In the jet stack of an oil diffusion pump, this stage forms the roof of the lowest ring jet and carries vapour up to the next one. Heights are from the top of the lip below it.

- Below: a flat lip between radii 199 and 225 mm, on top of a cylinder of radius 225. Three spacers on it, 10 mm across and 4 high, set the jet's gap. M5 screws go down through them at radius 209, at 60, 180 and 300°.
- Above: the next jet leaves over an edge at radius 182, height 210. Its roof rests on three more such spacers at radius 166, at the same angles, with M5 screws from above that must find their threads in this stage.
- Around: a water-cooled shell of 539.8 mm bore. The lower jet must be turned down and outward, toward this wall, and pumped gas must pass between.

The stage bears the stack above it and a 40 N spring. It sees silicone oil vapour at up to 240 °C and a yearly solvent wash. Build rate: 150 a year.

One piece does both jobs, as roof of one jet and lip of the next. Spacers set both gaps, so the spinning needn't. It is spun from 2 mm aluminium; the shape never narrows on the way down and so comes off its former.

A flat shoulder lies on the spacers 4 mm above the lower lip. The throat, at the lip's inner edge, is 2π × 199 × 4 = 5,000 mm². Outside the shoulder a skirt flares at 30° and ends 32 mm below the shoulder's underside, at an inside radius of 245.5 mm. There the ring round the 225 mm cylinder is about 30,300 mm², six times the throat, so the vapour expands as it is turned down. The skirt leaves about 23 mm to the shell for gas.

Above the shoulder the wall draws in to radius 182 and ends in an inward lip, open to 312 mm for the vapour. The lip has 6.4 mm holes for M5 clinch nuts, as the sheet is too thin to tap. The shoulder's holes are 5.5 mm.

The part in build123d (millimetres):

```python
"""Fourth stage, drawn in its place in the pump: z = 0 is the pump's foot, and the top of the lip below is at z = 455."""

from math import cos, radians, sin, tan
from build123d import *

WELD_GAP = 0.2
FLOOR_Z = 82
NOZZLE_4, NOZZLE_3, NOZZLE_2, NOZZLE_1 = (225, 455), (182, 665), (135, 875), (45, 1140)
JET_T, JET_CORNER, JET_GAP, JET_SLOPE = 2, 4, 4, tan(radians(30))
LIP, SHOULDER, SKIRT, SCREW_INSET, JET_SCREW_AZ = 26, 34, 32, 16, (60, 180, 300)
STEP = JET_T + JET_GAP
CLINCH_HOLE = 6.4
FOOT_R = 250
FOOT_H = 45
BELL_R, BELL_TOP, BELL_LIFT = 94, 150, 3
CHIMNEY_D = 2 * NOZZLE_1[0]
ROD_HOLE = 8.5
SPRING_L = 16
COUPLING_NUT_H = 8
COUPLING_L = 23
CAP_Z = NOZZLE_1[1] + JET_GAP
COUPLING_Z = CAP_Z + JET_T + SPRING_L + COUPLING_NUT_H
COLD_Z, COLD_R, COLD_H, COLD_ANGLE, COLD_HOLE = COUPLING_Z + COUPLING_L, 90, 92, radians(8), 7
CLEAR = {2: 2.4, 4: 4.5, 5: 5.5, 6: 6.6, 25: 25.5}  # clearance holes


def polar(az, r, z=0):
    return Vector(r * cos(radians(az)), r * sin(radians(az)), z)


def mandrel(line):
    """The line with its corners rounded, so that the sheet bends at JET_CORNER either way."""
    points = [Vector(at) for at in line]
    radii = [JET_CORNER + JET_T * ((b - a).cross(c - b).Z > 0) for a, b, c in zip(points, points[1:], points[2:])]
    with BuildLine(mode=Mode.PRIVATE) as inside:
        FilletPolyline(*points, radius=radii)
    return Wire(inside.edges())


def spun(line):
    inside = mandrel(line)
    with BuildPart() as piece:
        with BuildSketch(Plane.XZ):
            with BuildLine():
                add(inside.offset_2d(JET_T, side=Side.LEFT))
            make_face()
        revolve(axis=Axis.Z)
    return piece.part


def hood(nozzle, neck, lift=0):
    """From the radius neck: a cone, the shoulder over a nozzle's lip, and the skirt that turns the jet down."""
    r, z = nozzle[0] + lift, nozzle[1] + JET_GAP + lift
    return [(neck, z + (r - SHOULDER - neck) / JET_SLOPE), (r - SHOULDER, z), (r + JET_T, z), (r + JET_T + SKIRT * JET_SLOPE, z - SKIRT)]


def lip(nozzle):
    r, z = nozzle
    return [(r - LIP, z - JET_T), (r - JET_T, z - JET_T)]


def topped(hole, line):
    return [(hole / 2, line[0][1]), *line]


SPUN = {
    "Jet base": [*lip(NOZZLE_4), (NOZZLE_4[0] - JET_T, FLOOR_Z + FOOT_H + (FOOT_R - NOZZLE_4[0]) / JET_SLOPE), (FOOT_R - JET_T, FLOOR_Z + FOOT_H), (FOOT_R - JET_T, FLOOR_Z)],
    "Fourth stage": lip(NOZZLE_3) + hood(NOZZLE_4, NOZZLE_3[0] - JET_T),
    "Third stage": lip(NOZZLE_2) + hood(NOZZLE_3, NOZZLE_2[0] - JET_T),
    "Third shield": topped(2 * (NOZZLE_2[0] + JET_GAP), hood(NOZZLE_3, NOZZLE_2[0] + 2 * JET_GAP, STEP)),
    "Second stage": topped(CHIMNEY_D + 2 * WELD_GAP, hood(NOZZLE_2, NOZZLE_1[0] + 2 * STEP)),
    "Second shield": topped(CHIMNEY_D + 2 * JET_GAP, hood(NOZZLE_2, NOZZLE_1[0] + 2.5 * STEP, STEP)),
    "Top cap": topped(ROD_HOLE, hood(NOZZLE_1, 0)[2:]),
    "Fractionating bell": topped(CHIMNEY_D + 2 * WELD_GAP, [(BELL_R - (BELL_TOP - FLOOR_Z - BELL_LIFT) * JET_SLOPE, BELL_TOP), (BELL_R, FLOOR_Z + BELL_LIFT)]),
    "Cold cap": topped(COLD_HOLE, [(COLD_R, COLD_Z), (COLD_R + COLD_H * tan(COLD_ANGLE), COLD_Z - COLD_H)]),
}
SCREWED_AT = {"Jet base": [(NOZZLE_4, 0)], "Fourth stage": [(NOZZLE_3, 0), (NOZZLE_4, 1)], "Third stage": [(NOZZLE_2, 0), (NOZZLE_3, 1)],
              "Third shield": [(NOZZLE_3, 2)], "Second stage": [(NOZZLE_2, 1)], "Second shield": [(NOZZLE_2, 2)]}
LAYER_HOLE = (CLINCH_HOLE, CLEAR[5], CLEAR[5])


def jet_screws(nozzle, lift=0):
    return [Pos(polar(az, nozzle[0] - SCREW_INSET, nozzle[1] + lift)) for az in JET_SCREW_AZ]


name = "Fourth stage"

with BuildPart() as piece:
    add(spun(SPUN[name]))
    for nozzle, layer in SCREWED_AT[name]:
        with Locations(*jet_screws(nozzle, layer * STEP)):
            Hole(LAYER_HOLE[layer] / 2, STEP)

result = piece.part
```
